A lift's toothed belt is open-ended, and this part joins its two ends to the carriage that they move, with up to 110 N plus preload. The belt is a T5, 20 mm wide, with a 1 mm back and teeth 1.2 mm deep at 5 mm pitch; its back runs flush with the carriage's flat face, which is 24 mm high and has four M3 threads on 26 x 12 mm about its middle, and the teeth point away from it. From that middle, two separate bars with M3 threads 26 mm apart press on the belt's back 20 mm above and below; the carriage's side wings leave 40 mm of width, the teeth of the belt's other run pass 23 mm from the face, and at the lowest position the pulley's flange comes within 47 mm below. Ten are needed a year.

The belt must be held by its teeth, since friction on smooth polyurethane would creep. I mill a toothed plate from aluminium, with lane, grooves and all holes in one set-up, so the pitch is right relative to the screws.

The plate is 33 x 52 x 4 mm. A lane 20.5 mm wide and 1 mm deep takes the belt's back, so plate and belt lie flush against the carriage. Ten cross grooves at 5 mm pitch, 2.8 mm wide and 1.2 mm deeper, give each belt end five teeth. At 110 N that is 22 N a tooth, or about 0.9 MPa on its flank; every 10 N of preload in the belt adds 2 N a tooth and about 0.08 MPa.

The grooves are wider than the teeth and longer than the lane is wide. A T5 tooth is 2.65 mm wide at its root and square across the belt's 20 mm. Grooves 2.5 mm wide that ended with the lane would narrow to 1.5 mm at the belt's edges, and the belt would stand proud of the plate. I make them 22.8 mm long over their round ends, so they keep their full 2.8 mm right across the belt; 0.25 mm of metal remains beside the nearest screw holes, and it carries no load.

The carriage covers only the middle 24 mm. The plate therefore runs 14 mm past it at both ends, where the bars keep the outer teeth from climbing out. Eight 3.4 mm holes lie beside the lane, four for the carriage and four for the bars. Under the grooves 1.8 mm of metal remains.

The model, in CadQuery:

```python
"""Belt clamp. Both ends of the belt lie in the lane on top, each with five teeth in the cross grooves.

The origin is the middle of the face away from the carriage; the top, at z = 4, lies against the carriage, and y runs along the belt.
"""

import cadquery as cq

CLEAR = {2: 2.4, 2.5: 2.9, 3: 3.4, 4: 4.5, 5: 5.5}
BELT_W = 20
BELT_T = 1
BELT_PITCH = 5
TOOTH_W = 2.65  # at its root
TOOTH_DEPTH = 1.2
CLAMP = (33, 52, 4)
CLAMP_HOLES = (26, 12)
CLAMP_BAR_Y = 20

CLAMP_GROOVES, CLAMP_GROOVE_W, CLAMP_GROOVE_DEPTH, CLAMP_LANE = 10, TOOTH_W + 0.15, TOOTH_DEPTH, BELT_W + 0.5
CLAMP_GROOVE_L = BELT_W + CLAMP_GROOVE_W  # the round ends lie beyond the belt's edges

clamp = (
    cq.Workplane("XY")
    .box(*CLAMP, centered=(True, True, False))
    .faces(">Z")
    .workplane()
    .rect(CLAMP_LANE, CLAMP[1])
    .cutBlind(-BELT_T)
    .rarray(1, BELT_PITCH, 1, CLAMP_GROOVES)
    .slot2D(CLAMP_GROOVE_L, CLAMP_GROOVE_W)
    .cutBlind(-BELT_T - CLAMP_GROOVE_DEPTH)
    .rarray(*CLAMP_HOLES, 2, 2)
    .hole(CLEAR[3])
    .rarray(CLAMP_HOLES[0], 2 * CLAMP_BAR_Y, 2, 2)
    .hole(CLEAR[3])
)

result = clamp
```
